Background: a pair of these plates joins a tractor's upper link to the frame of a hitch-mounted machine.

Requirements, measured from the axis of the frame's tube:
- The tube is 88.9 mm across and crosses the plate almost squarely (within 5°). The plate goes on from the front, and must be held round more than half of the tube.
- The category 1 upper pin, 19 mm, lies 128 mm ahead and 16 mm up.
- A 25.5 mm category 2 pin must fit too, at one higher and one lower setting.
- The two plates stand 52 mm apart inside, and may measure 69 mm at most outside.
- The upper link pulls forward with up to 25 kN, shared by both plates.
- Used outdoors; 600 plates a year.

The 69 mm limit leaves 8.5 mm for each plate, so it is 8 mm S355, laser-cut and welded to the tube.

A notch open to the rear lets it slide on. It is 90.5 mm wide, 1.6 mm more than the tube, to allow for the slight slant. Its round end and two straight sides give about 170 mm of weld line on each face. That matters because the link pulls the plate off the tube, and only the weld resists.

The 19.5 mm hole is in the middle of the row, and the two 25.9 mm holes are 51 mm above and below it, which leaves 28 mm of steel between neighbours. Ahead of the large holes 14 mm remains. With 12.5 kN on one plate, tearing out there means 12,500 / (2 × 14 × 8) = 56 MPa in shear. The outer corners are rounded to 12 mm.

The model, in FreeCAD:

```python
"""Top link plate. x runs forward from the tube's axis; y runs up from the category 1 pin's height, 16 mm above that axis."""

from math import sqrt

import FreeCAD as App
import Part
from FreeCAD import Vector

FOOT_Z = 192
ARCH_D, LEG_Y, LEG_H = 88.9, 394, 455
TOP_T, TOP_GAP, TOP_H, TOP_REAR, TOP_FRONT = 8, 52, 160, -16, 155
TOP_HOLE_X, TOP_HOLE_PITCH = 128, 51
TOP_HOLES = (25.9, 19.5, 25.9)  # ISO 730 top link pins, categories 2, 1 and 2
HITCH_Z = FOOT_Z + 404
MAST_H = 460

notch, tube_z = ARCH_D + 1.6, FOOT_Z + LEG_H + sqrt(LEG_Y**2 - (TOP_GAP + TOP_T) ** 2 / 4)
plate = Part.makeBox(TOP_FRONT - TOP_REAR, TOP_H, TOP_T, Vector(TOP_REAR, -TOP_H / 2, 0))
corners = [e for e in plate.Edges if abs(e.tangentAt(e.FirstParameter).z) > 0.99]
plate = plate.makeFillet(12, corners)

# Round-ended notch, open at the rear
rear_x = ARCH_D / 2 - notch
arc_x = (ARCH_D - notch) / 2
notch_y = tube_z - HITCH_Z - MAST_H
low, high = notch_y - notch / 2, notch_y + notch / 2
outline = Part.Wire(
    [
        Part.LineSegment(Vector(rear_x, low, 0), Vector(arc_x, low, 0)).toShape(),
        Part.Arc(
            Vector(arc_x, low, 0), Vector(ARCH_D / 2, notch_y, 0), Vector(arc_x, high, 0)
        ).toShape(),
        Part.LineSegment(Vector(arc_x, high, 0), Vector(rear_x, high, 0)).toShape(),
        Part.LineSegment(Vector(rear_x, high, 0), Vector(rear_x, low, 0)).toShape(),
    ]
)
plate = plate.cut(Part.Face(outline).extrude(Vector(0, 0, TOP_T)))

for row, d in enumerate(TOP_HOLES):
    plate = plate.cut(
        Part.makeCylinder(d / 2, TOP_T, Vector(TOP_HOLE_X, (row - 1) * TOP_HOLE_PITCH, 0))
    )

result = plate
Part.show(result)
```
